- Holds the rear bearing of a hub motor's rotor and the angle sensor over the rotor's end.
- Datum: the inner face of the fixed axle plate, on the motor's axis. "In" is towards the motor, "out" away from it.
- Axle plate: a 25.00 mm bore, 7 mm deep outward, which leads to the cable passage.
- Bearing: 6 × 13 × 5, from 6 to 11 mm in, pressed inward by a wave washer of 10 × 12.7 mm in a 0.6 mm space.
- Rotor: 22 mm bore, open from 3.5 to 12 mm in. Coil ends lie outside 18.7 mm radius.
- Magnet holder: 9.5 mm diameter, turning, from 2 to 5 mm in.
- Sensor board: 20.4 mm across, cut flat 5.5 mm from the axis on the side where the leads pass. Its underside is at the datum, with two M2 screws at 7.6 mm radius.
- Three 1.6 mm phase leads go from the coils into the plate's bore.
- 400 a year; up to 3,300 rpm.

The bearing lies inside the rotor, so the shield becomes a nose 20.5 mm across that reaches 11 mm in and clears the rotor's bore by 0.75 mm. A 28 mm flange, 2 mm thick, seats on the axle plate, and a 25.04 mm collar is pressed into the plate's bore. Bearing seat and collar are turned about one axis, which keeps the rotor central.

The seat is 13.02 mm, free enough for the wave washer to slide the bearing. Behind the washer a shoulder narrows to 10.5 mm, 0.5 mm clear of the magnet holder.

The sensor board lies inside the 21.4 mm collar on two tapped M2 holes. A notch 7 mm wide, cut down to 8.3 mm radius, lets the three leads pass side by side from the coils past the board's flat.

Aluminium 6061-T6 turns cleanly, and the light rotor loads ask for nothing stronger.

CAD program (build123d, mm):

```python
"""End shield. Z points out along the motor's axis; the datum, the axle plate's inner face, is at Z = 19."""

import math
from collections import namedtuple
from build123d import *

Holes = namedtuple("Holes", "kind d at top bottom sink", defaults=(0,))
Bearing = namedtuple("Bearing", "bore outside width inner_ring")


def polar(radius, *angles):
    return [(radius * math.cos(math.radians(a)), radius * math.sin(math.radians(a))) for a in angles]


def circle_of(count, radius, first=0):
    return polar(radius, *(first + 360 * k / count for k in range(count)))


H7 = 0.02
LEAD = 0.3
PITCH = {2: 0.4, 2.5: 0.45, 3: 0.5, 4: 0.7, 5: 0.8}
CORE = {2: 1.6, 2.5: 2.05, 3: 2.5, 4: 3.3, 5: 4.2}
B686 = Bearing(6, 13, 5, 8.2)
WAVE_T = 0.6
MOTOR_BACK = 19
REAR_BEARING_AT = 8
SHAFT_END = REAR_BEARING_AT + B686.width
SENSOR_SCREWS = circle_of(2, 7.6)
LEAD_NOTCH, LEAD_NOTCH_FLOOR, SHIELD_END = (7, 8.3, 1.6), 15, 23  # notch: width, floor, corner
BELL_D = 25
END_SHIELD = [(B686.outside + H7, REAR_BEARING_AT, LEAD), (20.5, REAR_BEARING_AT, 0.5), (20.5, 17), (28, 17, LEAD), (28, MOTOR_BACK), (BELL_D + 0.04, MOTOR_BACK),
              (BELL_D + 0.04, SHIELD_END, 0.5), (21.4, SHIELD_END), (21.4, MOTOR_BACK), (10.5, MOTOR_BACK), (10.5, SHAFT_END + WAVE_T), (B686.outside + H7, SHAFT_END + WAVE_T)]
END_SHIELD_HOLES = [Holes("blind tap", 2, SENSOR_SCREWS, MOTOR_BACK, MOTOR_BACK - 3.7)]


def eased(points):
    """The corners of an outline with their chamfers and radii: (start, point on the arc or None, end) for each."""
    out = []
    for k, (x, y, *edge) in enumerate(points):
        here, size = Vector(x, y), edge[0] if edge else 0
        back, on = ((Vector(*q[:2]) - here).normalized() for q in (points[k - 1], points[(k + 1) % len(points)]))
        half = math.radians(back.get_angle(on)) / 2
        reach = size if size >= 0 else -size / math.tan(half)
        middle = here - (back + on).normalized() * size * (1 / math.sin(half) - 1) if size < 0 else None
        out.append((here + back * reach, middle, here + on * reach))
    return out


def outline(points, plane=Plane.XY):
    corners = eased(points)
    with BuildSketch(plane) as sketch:
        with BuildLine():
            for (_, _, last), (start, middle, end) in zip(corners[-1:] + corners, corners):
                if (start - last).length > 1e-6:
                    Line(last, start)
                if middle is not None:
                    ThreePointArc(start, middle, end)
                elif (end - start).length > 1e-6:
                    Line(start, end)
        make_face()
    return sketch.sketch


def radii(section):
    return [(d / 2, *rest) for d, *rest in section]


def half_section(section):
    return outline(radii(section), Plane.XZ)


def turned(section):
    with BuildPart() as part:
        revolve(half_section(section), Axis.Z)
    return part.part


def prism(points, start, end, plane=Plane.XY, mode=Mode.ADD):
    extrude(outline(points, plane.offset(start)), end - start, dir=plane.z_dir, mode=mode)


def pilot(holes):
    """Diameter and full depth of the drill that goes before a tap or reamer."""
    depth = abs(holes.bottom - holes.top)
    if holes.kind.endswith("tap"):
        return CORE[holes.d], depth + 1.6 * PITCH[holes.d]
    return (round(holes.d - 0.2, 1), depth + 0.6) if holes.kind.endswith("ream") else (holes.d, depth)


def drill(rows, plane=Plane.XY):
    for holes in rows:
        depth, way = abs(holes.bottom - holes.top), math.copysign(1, holes.bottom - holes.top)
        mouth = [(holes.sink, 0), (holes.d, (holes.sink - holes.d) / 2)] if holes.sink else [(holes.d, 0)]
        core, deep = pilot(holes)
        floor = [(core, depth), (core, deep), (0, deep + 0.3 * core)] if holes.kind.startswith("blind") else [(0, depth)]
        tool = turned([(d, holes.top + way * z) for d, z in [(0, 0), *mouth, (holes.d, depth), *floor]])
        with Locations(*(plane.location * Pos(*p) for p in holes.at)):
            add(tool, mode=Mode.SUBTRACT)


def notch(size, reach, angle):
    """A radial notch, open to the outside."""
    width, floor, corner = size
    corners = [(floor, -width / 2, -corner), (reach, -width / 2, 0), (reach, width / 2, 0), (floor, width / 2, -corner)]
    return [(*tuple(Vector(x, y).rotate(Axis.Z, angle))[:2], edge) for x, y, edge in corners]


with BuildPart() as part:
    revolve(half_section(END_SHIELD), Axis.Z)
    prism(notch(LEAD_NOTCH, 18, 90), LEAD_NOTCH_FLOOR, SHIELD_END, mode=Mode.SUBTRACT)
    drill(END_SHIELD_HOLES)

result = part.part
```
